The push-push lid latch of a benchtop centrifuge needs a fixed body, 10,000 a year, that also leads spills down to a drain. Measured from the ejector's axis (x right, y back) at the lid switch's top face, it hangs from housing bosses at z 2.5 with screw holes at (±13, 15.8) and 2 mm pegs at (±8, 26), its top between ribs 12.3 mm apart, and carries the switch by its holes at (9.65, −1.35) and (9.65, 6.95), its plunger facing the ejector. The ejector's 8.3 × 4 mm head drops up to 9 mm from z 8 on a 4 mm spring, 18 mm long, that pushes with up to 5.8 N; its sprung jaws, 11.5 mm wide from z 37.8, must be squeezed to 9.2 mm within 3 mm of travel, and a 0.9 mm wire catch with a 4 mm eye swings ±6.5° behind it about (0, 3.6, −13.4), its tip 23 mm higher.

One moulding guides the ejector, shuts its jaws and carries switch, spring and catch. PA6-GF30 keeps thin walls stiff and holds thread-forming screws.

The chute is 8.4 × 4.2 mm at its foot and widens by 0.5° a side, so its core draws upward. Its mouth, at z 35, is 9.2 mm wide and shuts the jaws after 37.8 − 35 = 2.8 mm. The catch's tip needs 23 × sin 6.5° + 0.45 = 3.1 mm each way, and the rear slot gives it 3.4 mm. The slot runs to the top, so the same core forms it.

Below the 2.5 mm flange the right side is open, so that the ejector reaches the switch. The spring stands on a lug under the front wall: 5.8 N × 3 mm on a 6.2 × 1.7 mm section gives about 6 MPa. The catch's spigot is 1 mm long, 0.1 mm more than the wire, so a washer can be screwed tight without clamping the catch. Bosses give the switch screws 5 mm of depth instead of 2.5 mm.

The model, in build123d:

```python
"""Latch frame. A chute that guides the ejector, shuts its jaws and leads spills past the boards; the lug under it seats the spring and carries the catch."""

import math
from build123d import *

WALL = 2.5
SMALL_PILOT = 1.8
CHUTE_HALF, CHUTE_TOP, CHUTE_WALL, SPRING_SEAT = (4.2, 2.1), 35, 1.8, -10
CATCH_Z = 9.6
CATCH_L = 23
EYE_Y = 3.6
PIVOT_D = 3.8
PIVOT_H = 1
PIVOT = Pos(0, EYE_Y - PIVOT_H / 2, CATCH_Z - CATCH_L) * Rot(-90, 0, 0)
FRAME_SCREWS, FRAME_PEGS, FRAME_SINK, PEG_D = [(-13, 15.8), (13, 15.8)], [(-8, 26), (8, 26)], 0.6, 2
SWITCH_X = 5.65
SWITCH_Y = 2.8
SWITCH_HOLES = [(SWITCH_X + 4, SWITCH_Y + side * 4.15) for side in (-1, 1)]
CUT = Mode.SUBTRACT


def tan(degrees):
    return math.tan(math.radians(degrees))


def turned(*points, blend=None):
    """A profile of (r, z) or (r, z, corner radius), revolved about z. With blend, a curve round that corner closes it."""
    with BuildPart() as part:
        with BuildSketch(Plane.XZ) as profile:
            with BuildLine():
                Polyline([p[:2] for p in points], close=not blend)
                if blend:
                    Bezier(points[-1], blend, points[0])
            make_face()
            for r, z, radius in (p for p in points if len(p) == 3):
                fillet(profile.vertices().sort_by_distance((r, z, 0))[0], radius)
        revolve(axis=Axis.Z)
    return part.part


def post(x, y, z0, z1, d, draft=0):
    """A round post or hole, d across at z0, that narrows toward z1."""
    return turned((0, z0), (d / 2, z0), (d / 2 - abs(z1 - z0) * tan(draft), z1), (0, z1)).moved(Pos(x, y))


def slab(x0, x1, y0, y1, z0, z1, draft=0, corner=0):
    """A block that has these sizes at z0 and narrows toward z1."""
    with BuildPart() as part:
        with BuildSketch(Plane.XY.offset(z0)) as plan:
            with Locations(((x0 + x1) / 2, (y0 + y1) / 2)):
                Rectangle(abs(x1 - x0), abs(y1 - y0))
            if corner:
                fillet(plan.vertices(), corner)
        extrude(amount=z1 - z0, taper=draft)
    return part.part


def chute():
    x, y = CHUTE_HALF
    return slab(-x, x, -y, y, SPRING_SEAT, CHUTE_TOP, -0.5)


def catch_window():
    return slab(-3.2, 3.2, 0, 7, SPRING_SEAT, CHUTE_TOP, -0.5)


x, y = (half + CHUTE_WALL for half in CHUTE_HALF)
low = PIVOT.position.Z - 3.1
with BuildPart() as frame:
    with BuildSketch() as plan:
        Polygon((-7, -y), (13, -y), (17, 12), (17, 19), (10, 29.5), (-10, 29.5), (-17, 19), (-17, 12), align=None)
        fillet(plan.vertices(), 1)
    extrude(amount=WALL)
    add([slab(-x, x, -y, y, WALL, CHUTE_TOP, 0.5), slab(-x, CHUTE_HALF[0], -y, y, 0, SPRING_SEAT, 0.5)])
    add([chute(), catch_window(), slab(0, x, -CHUTE_HALF[1], y, 0, SPRING_SEAT)], mode=CUT)
    add([slab(-3.1, 3.1, 0.1 - y, PIVOT.position.Y, SPRING_SEAT, low, 0.5), post(0, 0, -1, PIVOT_H, PIVOT_D).moved(PIVOT)])
    add([post(x, y, WALL, WALL + 2.5, 4.4) for x, y in SWITCH_HOLES])
    add([post(x, y, 0, WALL + 2.5, SMALL_PILOT) for x, y in SWITCH_HOLES] + [post(0, 0, -5.8, PIVOT_H, SMALL_PILOT).moved(PIVOT)], mode=CUT)
    add([post(x, y, 0, WALL, 2.5) for x, y in FRAME_SCREWS] + [post(x, y, 0, WALL, PEG_D + 0.1) for x, y in FRAME_PEGS], mode=CUT)
    add([post(x, y, 0, FRAME_SINK, 4.6) for x, y in FRAME_SCREWS], mode=CUT)

result = frame.part
```
